Encoder batteries on a welding robot need a cover against dust, spatter and knocks, one per robot and 300 a year. It sits on a flat machined iron face, 102 × 180 mm, with four M4 threads on an 84 × 160 mm rectangle about the centre of that face. Under it lies a circuit board, 84 × 132 mm, centred on the same point, with its top 5.6 mm above the face; two AA cells lie flat in holders on it, and their leads drop through a Ø16 hole 74 mm from the centre along the length. A service engineer removes the cover with a hex key to change the cells.

The cover carries no load and has one open side, which suits an ABS moulding. Every feature opens along the pull, so a plain two-plate mould without slides does, and that keeps tooling bearable at 300 a year.

Outside it measures 100 × 176 × 28 mm, with 2.5 mm walls and 1.5° of draft. The inside is 25.5 mm high. That leaves 19.9 mm above the board, enough for a 14.5 mm cell and its holder. The length also covers the lead hole.

The four screws sit in deep wells at the corners. Each well has a 3 mm floor for the head to bear on, so short M4 × 10 screws reach the iron and the heads lie below the top. The well posts run into the side walls, which braces the corners. Toward the inside their walls are about 2.4 mm, close to the hood's own, to limit sink marks. Toward the outer corners, where post and hood wall merge, the plastic is thicker: 4.1 mm at the well's floor and 3.1 mm just below the rounded edge. Slight sink marks may show there; they don't affect the cover's work. The top edge is rounded by 4 mm.

CAD program (CadQuery, mm):

```python
"""Battery hood."""

import cadquery as cq

CLEAR = {3: 3.4, 4: 4.5, 5: 5.5, 6: 6.6, 8: 9, 10: 11, 16: 17.5}


def corners(width, height, at=(0, 0)):
    return [(at[0] + i * width / 2, at[1] + j * height / 2) for i, j in ((1, 1), (-1, 1), (-1, -1), (1, -1))]


HOOD, HOOD_AT, HOOD_WALL = (100, 176, 28), (246, 0), 2.5
HOOD_HOLES = corners(84, 160, HOOD_AT)


def about(points, centre):
    return [(u - centre[0], v - centre[1]) for u, v in points]


HOOD_SEAT = 3


def hood_shape(wall):
    length, width, height = HOOD
    outline = cq.Sketch().rect(length - 2 * wall, width - 2 * wall).vertices().fillet(8 - wall)
    return (
        cq.Workplane("XY")
        .placeSketch(outline)
        .extrude(height - wall, taper=1.5)
        .faces(">Z")
        .edges()
        .fillet(4 - wall)
    )


def cones(bottom, top, height, z=0):
    cone = cq.Solid.makeCone(bottom, top, height)
    return (
        cq.Workplane("XY", origin=(0, 0, z))
        .pushPoints(about(HOOD_HOLES, HOOD_AT))
        .eachpoint(lambda loc: cone.moved(loc), useLocalCoordinates=True)
    )


def hood_room():
    return hood_shape(HOOD_WALL).cut(cones(6.2, 6.8, HOOD[2]))


screw_holes = (
    cq.Workplane("XY")
    .pushPoints(about(HOOD_HOLES, HOOD_AT))
    .circle(CLEAR[4] / 2)
    .extrude(2 * HOOD_SEAT)
)

hood = (
    hood_shape(0)
    .cut(hood_room())
    .cut(cones(3.8, 4.4, HOOD[2] - HOOD_SEAT, HOOD_SEAT))
    .cut(screw_holes)
)

result = hood
```
